Two of these rings grip a sprocket in a torque limiter, one on each side, and let it slip on overload. The first sits on an iron flange 127 mm across; the sprocket, bored 73.1 mm and flat out to 130 mm, must start 4.0 mm from that flange. A steel pressure plate, also 127 mm across, backs the second. A 73.0 mm bushing passes through the first ring and 1 mm into the second, and is all that centres them. The clamping force is 7.7 kN, and each ring must pass at least 105 N m dry, in either direction, with slips of 5 s at 500 rpm. Rings are changed in the field, and 12,000 are needed yearly.

Dry grip and heat call for a clutch lining: bakelite, a phenolic resin, filled with aramid and glass fibre, with a friction of at least 0.3. It is hot pressed as a plain ring and faced on both sides, because uneven thickness would make the grip vary as the sprocket turns.

The outside is 124 mm, which keeps the ring 1.5 mm inside the edge of the flange and plate. The bore is 73.6 mm, loose enough to drop over the bushing and still be centred by it. That leaves 7,820 mm² of face, so 7.7 kN gives 0.98 MPa, and the torque is 0.3 × 7.7 kN × 50.5 mm = 117 N m.

At 500 rpm, or 52.4 rad/s, a 5 s slip makes 117 N m × 52.4 rad/s × 5 s = 31 kJ at each ring. If both rings rub on the sprocket, 61 kJ goes into the 0.53 kg of steel between them, for a sprocket 8.7 mm thick, and warms it by some 240 K, to about 260 °C. Ordinary resin linings fade from about 250 °C, so the lining must be a grade rated to keep its friction of 0.3 at 300 °C. A 5 s slip at full load and speed has still to prove it.

The thickness of 3.97 mm is set by the sprocket's position. There are no holes, rivets or glue: the clamping force holds the ring, and a worn one lifts off.

The model, in CadQuery:

```python
"""Friction facing."""

import cadquery as cq

INCH = 25.4
FACING_D, FACING_T = 124, 5 / 32 * INCH
FACING_BORE = 73.6

facing = (
    cq.Workplane("XY")
    .circle(FACING_D / 2)
    .circle(FACING_BORE / 2)
    .extrude(FACING_T)
)

result = facing
```
